- Joins a pipette's 4 mm steel piston to the plunger that pushes it and the spring that returns it. It also lands on the first stop.
- Datum: the top face of the stop ring, which has a 7.7 mm hole with a 0.2 mm chamfer. The ring can shift 0.1 mm to one side.
- With the button up at 200 µL, the plunger's plug stands at 19 mm and the piston's end at 17.7 mm. The measuring stroke must be 16 mm.
- The piston has a groove 3.2 mm across and 1 mm wide, starting 1.2 mm below its end.
- The plug's nose is a ring, 3.2 mm outside and 2 mm inside. It pushes with up to 24 N and turns when the volume is set.
- The return spring is 7.2 mm outside, of 0.6 mm wire, and must stay clear of the piston.
- A sleeve surrounds the path. Its bore narrows from 9.4 mm at the datum to 9 mm at a height of 22 mm.
- Seal drag on the piston is about 1 N.
- Yearly number 50,000; steam at 121 °C.

The head is moulded straight on to the finished piston, so there is no joint to work loose. PVDF bears steam, and slides both on the sleeve and under the turning plug.

- **Height:** 3 mm from landing face to crown. The plug starts 19 mm above the ring, so 19 − 3 = 16 mm of stroke remains.
- **Diameter:** 8.8 mm, guided in the sleeve's bore with 0.3 to 0.6 mm of play. The chamfer widens the mouth of the ring's hole to 8.1 mm, and the head reaches 0.35 mm past it. The head can shift 0.3 mm to one side and the ring 0.1 mm to the other. At worst, then, an arc of about 55° falls up to 0.05 mm short of the ring's flat face. The other 305° bear on it, so the head still lands squarely.
- **Crown:** 1.3 mm of plastic covers the piston's end. The nose bears on 4.9 mm², so 24 N gives 4.9 MPa, and the steel directly beneath supports it.
- **Spigot:** 5.8 mm across and 2.5 mm long, it centres the spring, which is 6 mm inside. It also lengthens the hold on the piston to 4.2 mm.
- **Keeper:** plastic fills the piston's groove. On the return stroke it pulls the piston up against the seal's drag.
- **Top edge:** a 1 mm chamfer.

The model, in build123d:

```python
"""Piston head.

The origin is the centre of the landing face, 16 mm above the brief's datum with the button up at 200 microlitres.
DECK, SCREW_LOW, PISTON_HEAD and BUSH_LOW count from the foot of the pipette's handle, 23 mm below that datum.
"""

from math import radians, tan
from build123d import *

DRAFT = 0.6
SLOPE = tan(radians(DRAFT))
PISTON_D = 4
PITCH = 0.8
OVERRUN = PITCH / 2
DECK = 56.5
NUT_L = 6.5
STOP_L = 3.6
PLUG_L = 4
SCREW_LOW = DECK - NUT_L - OVERRUN - STOP_L
HEAD_D, HEAD_L, HEAD_SOCKET, HEAD_SPIGOT, PISTON_L, PISTON_CHAMFER = 8.8, 3, 1.7, 2.5, 58, 0.6
KEEPER_D, KEEPER_L, KEEPER_FROM_END = 3.2, 1, 1.2  # groove in the piston that its head is moulded into
PISTON_HEAD = SCREW_LOW - PLUG_L - HEAD_L
BUSH_LOW = -9.5
BUSH_L = 3
RETURN_SPRING = (0.6, 7.2, 26, 80, PISTON_HEAD - BUSH_LOW - BUSH_L)  # wire, outside, active coils, free length, fitted length
UP = (Align.CENTER, Align.CENTER, Align.MIN)


def level(h):
    return Plane.XY.offset(h)


def post(at, d, h0, h1, mode=Mode.ADD):
    """A drafted pin or hole, d across at h0 and narrowing toward h1."""
    with Locations(Plane((*tuple(at)[:2], h0), z_dir=(0, 0, h1 - h0))):
        Cone(d / 2, d / 2 - SLOPE * abs(h1 - h0), abs(h1 - h0), align=UP, mode=mode)


def make_piston():
    with BuildPart() as piston:
        Cylinder(PISTON_D / 2, PISTON_L, align=UP)
        chamfer(piston.edges().filter_by(GeomType.CIRCLE), PISTON_CHAMFER)
        with BuildSketch(level(PISTON_L - KEEPER_FROM_END)):
            Circle(PISTON_D)
            Circle(KEEPER_D / 2, mode=Mode.SUBTRACT)
        extrude(amount=-KEEPER_L, mode=Mode.SUBTRACT)
    return piston.part


with BuildPart() as head:
    post((0, 0), HEAD_D, 0, HEAD_L)
    chamfer(head.edges().sort_by(Axis.Z)[-1], 1)
    post((0, 0), RETURN_SPRING[1] - 2 * RETURN_SPRING[0] - 0.2, 0, -HEAD_SPIGOT)  # centres the return spring
    add(Pos(Z=HEAD_SOCKET - PISTON_L) * make_piston(), mode=Mode.SUBTRACT)

result = head.part
```
